A track is kept in line by steel horns that run on either side of each rubber-tyred road wheel. When the vehicle turns, the horns rub hard on the wheel's flanks, and the aluminium rim there would soon be worn away. Each flank needs protection.

Radii from the wheel's axis, widths from its middle plane:
- The rim is a plain band, 299 to 307 mm in radius, and ends at 61 mm.
- The horns' inner faces are at 71 mm. Their tips reach in to a radius of 271 mm.
- The tyre is moulded over rim and protection afterwards. It is 670 mm across and 140 mm wide, and needs at least 22 mm of rubber under its running face, which is 124 mm wide.
- The protection is bonded in place, and must not peel off under side load.
- 28 per vehicle, 560 a year.

The horns must meet steel before they meet aluminium, and the steel needs a hold on the rim. An angle section gives both. One leg faces the horns, the other laps over the rim, where the tyre then locks it in.

I spin it from 3 mm S355 sheet over a simple form. At 560 a year that is quick, and the ring has no joint for a horn to catch. The facing leg lies between 67 and 70 mm from the middle plane, flush with the tyre's flank and 1 mm inside the horns. It reaches in to a radius of 280 mm, 19 mm further than the rim.

The other leg has an inside radius of 307.1 mm, a close fit on the rim. The bend's inside radius of 6 mm starts just where the rim ends, so the leg lies flat on the rim for 11 mm. Over it the tyre still has about 25 mm of rubber.

The part in OpenSCAD (millimetres):

```openscad
// Wear ring. z = 0 is the facing leg's inner face, 67 mm from the wheel's middle plane; z points toward that plane.

$fn = 360;

SHEET_T = 3;
WHEEL_D = 670;
TYRE_T = 25;
RIM_R = WHEEL_D / 2 - TYRE_T - SHEET_T;  // the tyre keeps its thickness over the wear rings
WEAR_RING = [[WHEEL_D / 2 - 55, 0], [RIM_R + 0.1, 0], [RIM_R + 0.1, 17]];  // its inner face

function arc(centre, r, from, to, steps = 24) =
    [for (i = [0 : steps])
        let (a = from + (to - from) * i / steps)
        centre + r * [cos(a), sin(a)]];

// Section of a sheet bent up from level to upright: t thick outside the line through points, with inside radius r.
module folded(points, t, r) {
    centre = points[1] + [-r, r];
    polygon(concat(
        [points[0], points[0] - [0, t]],
        arc(centre, r + t, -90, 0),
        [points[2] + [t, 0], points[2]],
        arc(centre, r, 0, -90)
    ));
}

module wear_ring() {
    rotate_extrude()
        folded(WEAR_RING, SHEET_T, 2 * SHEET_T);  // keeps the track's guide horns off the aluminium rim
}

wear_ring();
```
